Along each upright edge of a cabinet door's front lies an oak bar, 12,000 a year, that borders an arched relief and at the free edge also serves as the grip. It is glued in a recess 6 mm deep, against the door's edging, between a head and a foot piece that are 410 mm apart. Both of these meet it with legs 29.9 mm wide that have a 3 mm, 45 degree bevel on the side away from the edging. At the free edge a hollow, 100 mm high and 16 mm deep, begins 16 mm from the edging and runs inward under the bar. Fingers hook behind the bar there and pull with about 50 N.

The legs above and below set the section: 29.9 mm wide and 6 mm thick, with one 3 mm bevel towards the relief, so that the lines run through. Length is 410 mm, with square ends.

Over the hollow the bar hangs free by 14 mm and becomes a lip. With 50 N at its edge, spread over 100 mm, the stress at the root is 50 x 14 / (100 x 6² / 6) = 1.2 MPa. That bends the wood across its grain, its weak direction, but solid oak takes it. The remaining 16 mm of width holds the glue.

The edge on the door's rim stays square and closes against the edging. The bar fits either side of the door when turned end for end, so one moulded strip, sawn to length, serves every position.

CAD program (OpenSCAD, mm):

```openscad
// Facing stile.

$fn = 96;

WIDTH = 1410;
CASE_H = 555;
BOARD = 15;
INNER_W = WIDTH - 2 * BOARD;
INNER_H = CASE_H - 2 * BOARD;
EDGING = 2;                                       // each board is cut this much smaller at an edged side
FIT = 0.2;                                        // play of what is glued into a housing
GAP = 3;
DOOR_W = (INNER_W - 4 * GAP) / 3;
DOOR_H = INNER_H - 2 * GAP;
FACING_T = 6;
ARCHES = 4;
ARCH_MARGIN = 32;
ARCH_R = 8;
ARCH_BEVEL = 3;
ARCH_PITCH = (DOOR_W - ARCH_MARGIN) / ARCHES;
ARCH_W = ARCH_PITCH - ARCH_MARGIN;
ARCH_H = DOOR_H - 2 * ARCH_MARGIN;
// stiles and muntins run between these heights
ARCH_SPRING = (ARCH_H - ARCH_W) / 2;
ARCH_FOOT = ARCH_R - ARCH_H / 2;
STILE_W = ARCH_MARGIN - EDGING - FIT / 2;
STILE_L = ARCH_SPRING - ARCH_FOOT;
width = STILE_W;
thickness = FACING_T;

module moulding() {
    linear_extrude(height = STILE_L, center = true)
        polygon([
            [-width / 2, 0],
            [width / 2 - ARCH_BEVEL, 0],
            [width / 2, ARCH_BEVEL],
            [width / 2, thickness],
            [-width / 2, thickness]
        ]);
}

moulding();
```
